A rod opens and shuts the two jaws of an underwater gripper. We need the piece on the rod's end that moves both jaws together, 100 a year, for salt water and silt.

Datum: the midpoint between the jaws' pivots, which lie 20 mm to each side; plus is aft. Each jaw has a slotted tongue, 6 mm thick, for a 4 mm pin. The pins sit 6 mm either side of the centreline and travel from -5.1, open, to +5.1, shut. The jaws' hubs come to within 10.5 of the centreline. The opening in the gripper's head is 20.6 high, with corners of radius 4.3 that leave its end walls flat over the middle 12; its front wall, a post 17 wide, is at -15 and its rear wall at +19. The open stroke should end on the front wall, and the shut stroke short of the rear one. The rod's shoulder stands 12.9 behind the pins, with a 6 mm stub 5.8 long ahead of it and a 2.5 cross hole 2.9 from the shoulder. Force: 450 N, or 520 at the stop at either end of the stroke; when shut, the jaws stop on each other.

The two pins need support on both sides of each tongue, so I mill a fork from a 316 block, 20 wide and 12 high. The width leaves 0.5 mm to each jaw's hub.

A slot 6.6 mm high takes the 6 mm tongues and leaves cheeks of 2.7. When the jaws shut on each other, at 520 N and 20 degrees of slant, each pin carries 260 / cos 20 = 277 N, so a cheek sees 138 / (4 x 2.7) = 13 MPa. The pin holes are reamed 0.03 under size and hold the pins by press fit.

The length makes the open stop. The nose reaches 9.9 ahead of the pins, so it meets the front wall exactly when the jaws are open, with about 6 MPa at 520 N. The back is flush with the rod's shoulder, 1 mm short of the rear wall when shut. The solid part behind the slot is 5.9 mm thick, enough for the whole stub and a cross pin through it.

CAD program (CadQuery, mm):

```python
"""Clevis. Its origin is midway between its two pins, not between the jaws' pivots; x runs aft and z along the pins.
PIVOT_X and the window's walls are counted from another point; only their differences matter here."""

from math import radians, tan
import cadquery as cq

STUB_D = 6
STUB_L = 5.8
ROD_PIN_D = 2.5
ROD_PIN_AT = 2.9
WINDOW_FRONT = -234
WINDOW_BACK = -200
PIVOT_X = -219
PIVOT_Y = 20
JAW_SWING, OVERTRAVEL = 40, 1
PIN_Y = 6
PIN_D = 4
LEVER = PIVOT_Y - PIN_Y
PIN_REACH = LEVER * tan(radians(JAW_SWING / 2))
CLEVIS_W, CLEVIS_H, CLEVIS_SLOT, CLEVIS_FLOOR = 20, 12, 6.6, 7
CLEVIS_NOSE, CLEVIS_BACK = PIVOT_X - PIN_REACH - WINDOW_FRONT, WINDOW_BACK - PIVOT_X - PIN_REACH - OVERTRAVEL  # its nose is the open stop; its back stays clear when the jaws are shut
PIN_PRESS = 0.03  # dowel holes are reamed this much under size

nose = cq.Workplane("XY", origin=(-CLEVIS_NOSE, 0, 0))
slot = nose.box(CLEVIS_NOSE + CLEVIS_FLOOR, 2 * CLEVIS_W, CLEVIS_SLOT, centered=(False, True, True))

result = (
    nose.box(CLEVIS_NOSE + CLEVIS_BACK, CLEVIS_W, CLEVIS_H, centered=(False, True, True))
    .cut(slot)
    .faces(">Z").workplane(origin=(0, 0, 0))
    .pushPoints([(0, -PIN_Y), (0, PIN_Y)])
    .hole(PIN_D - PIN_PRESS)
    .faces(">X").workplane(origin=(0, 0, 0))
    .hole(STUB_D, STUB_L + 2)
    .faces(">Y").workplane(origin=(CLEVIS_BACK - ROD_PIN_AT, 0, 0))
    .hole(ROD_PIN_D)
)
```
